A knotwork beast, in raised metal, decorates the front of a gift pocket knife. Please design the plaque that carries it.

It sits in a recess 42 mm long and 12 mm wide with full round ends, 1.5 mm deep, with a flat floor. The floor is the datum. The plaque must drop in without fitting work and stay in for good, with nothing visible holding it. No part of it may stand above the recess, where keys and pocket cloth would wear it.

The beast should be at least 35 mm long, and its bands must read as passing over and under each other at arm's length, also in poor light. The motif will be changed from time to time, so tooling for a new one should be simple. It carries no load but gets sweat and rain. 50,000 a year.

Contrast and depth have to come from less than 1.5 mm of metal.

I cast the plaque in zinc, which takes fine detail. A motif without undercuts needs only a simple two-part die, so changing it is easy. The casting is plated with copper and nickel, then washed with black paint that is wiped off the high parts, so the bands shine against a dark ground.

The plaque is 41.7 × 11.7 mm, 0.15 mm clear all round, with a flat back for glue. Its base is 0.9 mm thick. A rim 0.6 mm wide and 0.3 mm high frames the beast.

The bands are half-round cords, mostly 0.5 to 1 mm wide, in three heights that differ by 0.06 mm. Broader, lower swells between them form neck and trunk. The highest cord reaches 1.42 mm, 0.08 mm below the recess's edge, so the glue must be a thin film.

The heights alone wouldn't show over and under at arm's length: the eye resolves about 0.17 mm at 600 mm, nearly three times their step, and the heights follow the order of the list, so a band that runs through is sometimes lower than the one that ends against it. So each band that passes under another stops about 0.4 mm short of its side, and a black gap shows there. That is more than twice what the eye resolves, which leaves a margin for poor light. Bands that join or branch run together without a gap.

The model, in CadQuery:

```python
"""Inlay. The strands take three slightly different heights in turn, in the order of the list."""

import cadquery as cq

recess_l = 42
recess_w = 12
recess_depth = 1.5
inlay_play, inlay_t, rim_w, rim_h, strand_h, weave, body_h = 0.15, 0.9, 0.6, 0.3, 0.55, 0.06, 0.25
strands = [  # width, then points along the middle; a band that passes under another stops about 0.4 short of its side
    (0.6, (-3.5, 18.9), (-1, 19.7), (1.6, 19.2)),
    (0.7, (3, 17.9), (4.1, 14.1), (2.9, 10.1)),
    (0.6, (-4.7, 16.6), (-5.2, 12.8), (-4.5, 9.4)),
    (0.7, (-2.4, 16.7), (-0.7, 17.3), (1.1, 16.5), (2.1, 14.3), (1.6, 11.9)),
    (0.7, (-3.6, 15), (-3.7, 13.2), (-2.7, 10.8)),
    (0.7, (-1.8, 15.7), (-0.1, 16), (1.1, 14.4), (0.6, 12.3), (-1.6, 10.6), (-4, 8.6), (-4.5, 7.9)),
    (0.5, (-1, 14.4), (-0.4, 14.7), (0.1, 14.1)),
    (0.9, (-4.6, 17.9), (-3.1, 15.9), (-1.2, 13.5), (0, 12.8)),
    (1, (3.1, 19.1), (2, 18.2), (1.3, 17.4)),
    (0.6, (-2.4, 13.5), (-2.2, 12.5), (-0.9, 12.3)),
    (0.7, (1, 11.3), (2.4, 9.3), (4.2, 6.6), (4.2, 4.1), (3, 2.3), (0.5, 0.8), (-1.5, -0.7), (-2.7, -2.8),
     (-3, -5.4), (-1.9, -7), (-0.3, -8.7), (0.3, -10.9), (-0.4, -12.2)),
    (0.7, (-1.8, 9.5), (-0.2, 7.7), (1.5, 6.5), (2.6, 7.1), (2.6, 7.6)),
    (0.7, (1.4, 5.7), (1.1, 4.7)),
    (0.6, (3.3, 4.3), (2.5, 4.8), (1.1, 3.7), (-0.8, 3.7), (-2.6, 2.4), (-4.6, -0.6), (-5.1, -3.3), (-4.7, -5.8)),
    (0.6, (-4.6, -5.7), (-4.5, -8.1), (-2.8, -9), (-1.4, -10.5), (-0.5, -12.3)),
    (2.2, (-5.6, 6), (-4.3, 6.3), (-3.2, 6.3)),
    (1.3, (-2.3, 4.9), (-3.4, 3.5), (-5.1, 2)),
    (0.6, (0.6, -1.3), (1.1, -0.2), (2.4, 0.8)),
    (0.6, (2.3, 0.9), (2.6, -1.5), (1.8, -3.3), (0, -4), (-1.7, -3.9)),
    (0.6, (-1.6, -4), (-1, -2.5), (0.3, -2), (1.4, -2.4)),
    (0.7, (-2.2, -5.2), (2.2, -4.8)),
    (0.6, (2.3, -4.9), (2.1, -6.1), (1, -7.3), (0.3, -8.1)),
    (0.7, (2.6, -3.7), (3.1, -4.7), (3.5, -6.1)),
    (1.1, (4.3, 1.2), (3.8, -2), (3.9, -4.2)),
    (0.7, (4, -2.1), (4.9, -0.9)),
    (0.7, (4, -4.3), (4.9, -2.8)),
    (0.7, (2.3, -8.8), (1.7, -7.8), (3.1, -6.9), (4.5, -8.4), (4.9, -10.8)),
    (0.8, (1.3, -9.1), (1.5, -11.1), (2.4, -13.9)),
    (0.6, (3.3, -8.2), (2.9, -9.5), (2.3, -10.4)),
    (0.7, (3.5, -10.2), (4.5, -12.9), (4.6, -15.5), (3, -15)),
    (0.5, (2.3, -14.2), (3.7, -13.3)),
    (0.9, (-0.8, -12.3), (-0.1, -13.5), (1.1, -14.4), (2.4, -16.9), (3.8, -18.6)),
    (0.6, (0.4, -12.7), (0.8, -12)),
    (0.6, (-4.9, -8.8), (-4.8, -10.5), (-4.4, -11.5)),
    (0.6, (-5, -13.2), (-3.6, -12), (-2, -12.5)),
    (0.6, (-4.9, -13.3), (-3.5, -14.1), (-1.6, -13.3), (-0.5, -14.8), (-0.2, -16.2), (-0.6, -17.5)),
    (0.5, (-3.7, -14.8), (-3.8, -15.4)),
    (0.8, (-4.5, -17.6), (-3.9, -16.4), (-2.7, -16), (-1.8, -17.3), (-0.3, -19), (1.3, -19.3), (1.8, -18.4), (1.2, -17.1), (0.6, -16.6)),
    (0.6, (-3.8, -18.5), (-2.5, -19.2), (-1.7, -18.9))]
bodies = [  # the lower relief between the strands: the beast's neck and trunk
    (2, (2.7, 3.2), (-0.8, 2), (-3.3, -0.9), (-4, -4), (-3.3, -7.2)),
    (1.8, (0.6, 4.9), (-2.6, 8.4), (-4.4, 12.7), (-4, 16), (-0.7, 18.5), (2.4, 17), (3, 13.8), (2.1, 11)),
    (1.7, (-1.2, -6), (1.2, -5.8))]


def strand(width, points, height):
    """A half-round cord of the relief."""
    middle = cq.Workplane("XY", origin=(0, 0, inlay_t - 0.03)).spline(points)
    start = middle.val().startPoint()
    along = middle.val().tangentAt(0)
    across = cq.Vector(-along.y, along.x, 0)
    return cq.Workplane(cq.Plane(start, across, along)).ellipse(width / 2, height).sweep(middle)


plaque_l = recess_l - 2 * inlay_play
plaque_w = recess_w - 2 * inlay_play

part = (
    cq.Workplane("XY")
    .slot2D(plaque_l, plaque_w, 90)
    .extrude(inlay_t + rim_h)
    .cut(
        cq.Workplane("XY", origin=(0, 0, inlay_t))
        .slot2D(plaque_l - 2 * rim_w, plaque_w - 2 * rim_w, 90)
        .extrude(rim_h)
    )
)
for width, *points in bodies:
    part = part.union(strand(width, points, body_h))
for k, (width, *points) in enumerate(strands):
    part = part.union(strand(width, points, strand_h - weave * (k % 3)))

result = part.intersect(cq.Workplane("XY").slot2D(plaque_l, plaque_w, 90).extrude(recess_depth))
```
